- Last wheel of a small reduction; it turns a lead screw at about 2,500 rpm in both directions.
- Zero is the outer face of the screw's ball bearing, on the screw's axis.
- Bearing: inner ring 2.8 mm across, turning with the screw. The outer ring starts at 4.3 mm and stands still. The wheel must hold the inner ring against the screw's shoulder.
- Screw: knurled seat, 1.72 mm in diameter, ending at 2.3 mm.
- Driving pinion: 9 teeth, module 0.2, 20°, profile shift +0.5, axis 3.7 mm away, teeth from 0.4 to 3.1 mm.
- Two fixed pillars stand 3.18 mm from the screw's axis. Another shaft ends at 2.9 mm.
- Torque up to 13.4 mN·m, for about 8,000 strokes of 39 turns, greased.
- Thrust: in one direction of travel the screw pulls the wheel against the inner ring, with up to 38 N.
- Quantity: 60,000 a year.

At 3.7 mm centres and module 0.2 the two gears share 37 teeth, so this one has 28. The pinion's shift of +0.5 is matched by −0.5 here, and 0.03 mm comes off the teeth for backlash.

Teeth this small are costly to cut one wheel at a time. They are moulded in 42CrMo4 powder and sintered, and only the bore is reamed. The tooth force is 13.4 mN·m / 2.8 mm = 4.8 N.

- The tip diameter is 5.82 mm, 0.27 mm clear of the pillars.
- The teeth are 2 mm wide. A hub 2.8 mm across and 0.3 mm high bears on the inner ring alone, and keeps the teeth off the outer one.
- The bore is 1.70 mm, for 0.02 mm of grip on the knurl. It is chamfered at the hub, which goes on first. The grip carries the 38 N of thrust and, from the torque, 13.4 mN·m / 0.85 mm = 15.8 N, together 41 N. Over 2 mm of bore, at a friction of 0.15, that takes 26 MPa. The knurl's crests yield only above 200 MPa, so a quarter of the bore in contact gives 50 MPa, which is enough.

CAD program (build123d, mm):

```python
"""Gear wheel. Pressed on the screw, with its hub against the bearing's inner ring

Here z = 0 is the toothed end and Z points toward the bearing, whose outer face, the brief's zero, lies at z = 2.3.
"""

import collections
import math
from build123d import *

INNER_RING_D = 2.8
MODULE, PRESSURE, BACKLASH = 0.2, 20, 0.03  # the backlash comes off the wheels
Gear = collections.namedtuple("Gear", "teeth shift tip backlash")
GEAR_WHEEL = Gear(28, -0.5, 5.82, BACKLASH)
WHEEL_W = 2
WHEEL_HUB = 0.3
WHEEL_BORE = 1.7


def teeth(gear):
    """An involute spur gear's outline, with a tooth on +X."""
    alpha, pitch = math.radians(PRESSURE), MODULE * gear.teeth / 2
    base, tip, root = pitch * math.cos(alpha), gear.tip / 2, pitch - MODULE * (1.25 - gear.shift)
    thick = MODULE * (math.pi / 2 + 2 * gear.shift * math.tan(alpha)) - gear.backlash

    def half(r):
        roll = math.acos(min(base / r, 1))
        return thick / (2 * pitch) + math.tan(alpha) - alpha - math.tan(roll) + roll

    def at(r, angle):
        return r * math.cos(angle), r * math.sin(angle)

    radii, foot = [base + (tip - base) * k / 4 for k in range(5)], half(base)
    with BuildSketch() as outline:
        with BuildLine():
            for k in range(gear.teeth):
                middle, following = 2 * math.pi * k / gear.teeth, 2 * math.pi * (k + 1) / gear.teeth
                for side in (-1, 1):
                    Spline(*[at(r, middle + side * half(r)) for r in radii])
                    Line(at(root, middle + side * foot), at(base, middle + side * half(base)))
                ThreePointArc(at(tip, middle - half(tip)), at(tip, middle), at(tip, middle + half(tip)))
                ThreePointArc(at(root, middle + foot), at(root, (middle + following) / 2), at(root, following - foot))
        make_face()
    return outline.sketch


gear = GEAR_WHEEL
width = WHEEL_W
bore = WHEEL_BORE
hub = WHEEL_HUB

with BuildPart() as wheel:
    extrude(teeth(gear), amount=width, dir=(0, 0, 1))
    if hub:
        Cylinder(INNER_RING_D / 2, width + hub, align=(Align.CENTER, Align.CENTER, Align.MIN))
    with Locations((0, 0, width + hub)):
        CounterSinkHole(bore / 2, bore / 2 + 0.1, counter_sink_angle=90)

result = wheel.part
```
